On top of a robot's forearm, a 0.4 kg valve manifold has to be seated on an aluminium block that the valves' foot overhangs, and the gripper's lines need two places to be tied to; 450 sets are made a year. From the block's rear right corner, x forward and y left, the block's top is 105 × 52, the manifold's foot covers x = 0 to 94 and y = −15 to 23, its two M4 screws enter the block at (10, 6) and (52, 6), and its cable goes down a Ø17 hole at (83, 12). The tie points belong left of the valves and higher than their tops, 58 above the foot, and a snagged line may pull each with 50 N in any direction.

The foot overhangs the block by 15 mm, so the bracket starts as a flat base that carries the whole foot. The manifold's own two screws clamp it to the block, and a Ø16 hole lets the cable through.

The tie points grow out of the same sheet. Two fingers left of the valves turn up to 75 and 66 mm above the block and end in ledges about 22 mm long. That is one laser-cut blank with four bends, and no welding or extra screws.

A forward pull slides a cable tie off the free end of a plain ledge. So each ledge has two slots for a 4.8 mm tie: 6 long from rear to front and 3 wide, 12 apart from side to side, with their middles 8 mm from the free end. The tie goes down through one and up through the other, and the 5 mm of steel in front of them holds it.

The pull bends the uprights. At the foot of the taller upright, 34 wide and 3 thick, 50 N × 75 mm / 51 mm³ gives 74 MPa. S355 yields at about 355, so a hard snag won't leave it bent. Zinc plating protects the cut edges.

The part in CadQuery (millimetres):

```python
"""Valve bracket. x is forward, y left and z up; the rear right corner of the block's top is at (-250, -32, 93.5)."""

import math
import cadquery as cq

GASKET = 1
CLEAR = {3: 3.4, 4: 4.5, 5: 5.5, 6: 6.6, 8: 9, 12: 14}

LIGHT_PLATE = 3
FORE_HIGH = 63
VALVE_BLOCK_HIGH = 26
VALVE_LEAD_AT = (-167, -20)  # shut by the manifold's foot
VALVE_SCREWS = [(-240, -26), (-198, -26)]
UPRIGHTS = [(-160, -6, 28, 75), (-195, 32, 64, 66)]  # x, from y, to y, height

FORE_TOP = FORE_HIGH + 0.5 + GASKET
BLOCK_FOOT = FORE_TOP + LIGHT_PLATE
BLOCK_TOP = BLOCK_FOOT + VALVE_BLOCK_HIGH


def upright(x, y0, y1, high):
    """An upright of bent sheet about its middle line, with an inside radius of one thickness."""
    t = LIGHT_PLATE
    top = BLOCK_TOP + high + t / 2
    front, back = x + t / 2, x - t / 2
    return (
        cq.Workplane("XZ", origin=(0, y0, 0))
        .moveTo(x - 8, BLOCK_TOP)
        .lineTo(front - 2 * t, BLOCK_TOP)
        .tangentArcPoint((2 * t, 2 * t))
        .lineTo(front, top - 2 * t)
        .tangentArcPoint((t, t))
        .lineTo(x + 22, top - t)
        .lineTo(x + 22, top)
        .lineTo(back + 2 * t, top)
        .tangentArcPoint((-2 * t, -2 * t))
        .lineTo(back, BLOCK_TOP + 2 * t)
        .tangentArcPoint((-t, -t))
        .lineTo(x - 8, BLOCK_TOP + t)
        .close()
        .extrude(-(y1 - y0))
    )


def tie_slots(x, y0, y1, high):
    """Two slots of 6 x 3 in an upright's ledge, for a 4.8 mm cable tie; their middles lie 8 behind the free end."""
    u, v = x + 22 - 8, (y0 + y1) / 2
    return (
        cq.Workplane("XY", origin=(0, 0, BLOCK_TOP + high - LIGHT_PLATE / 2))
        .pushPoints([(u, v - 6), (u, v + 6)])
        .slot2D(6, 3)
        .extrude(LIGHT_PLATE)
    )


# The base, with a finger to each end for the two uprights.
(x1, a0, a1, _), (x2, b0, b1, _) = UPRIGHTS
slant = math.atan2(b1 - 3 - 12, -222 + 252)
du, dv = -3 * math.sin(slant), 3 * math.cos(slant)

bracket = (
    cq.Workplane("XY", origin=(0, 0, BLOCK_TOP))
    .moveTo(-252, -48)
    .lineTo(-150, -48)
    .tangentArcPoint((-147, -45), relative=False)
    .lineTo(-147, a0 - LIGHT_PLATE)
    .lineTo(x1 - 10, a0 - LIGHT_PLATE)
    .lineTo(x1 - 10, a0)
    .lineTo(x1 - 8, a0)
    .lineTo(x1 - 8, a1)
    .lineTo(x2 - 10, a1)
    .lineTo(x2 - 10, b0)
    .lineTo(x2 - 8, b0)
    .lineTo(x2 - 8, b1)
    .lineTo(-222, b1)
    .tangentArcPoint((-222 + du, b1 - 3 + dv), relative=False)
    .lineTo(-252 + du, 12 + dv)
    .tangentArcPoint((-255, 12), relative=False)
    .lineTo(-255, -45)
    .tangentArcPoint((-252, -48), relative=False)
    .close()
    .extrude(LIGHT_PLATE)
    .faces(">Z")
    .workplane(origin=(0, 0, 0))
    .pushPoints(VALVE_SCREWS)
    .hole(CLEAR[4])
    .pushPoints([VALVE_LEAD_AT])
    .hole(16)
)

for place in UPRIGHTS:
    bracket = bracket.union(upright(*place)).cut(tie_slots(*place))

result = bracket
```
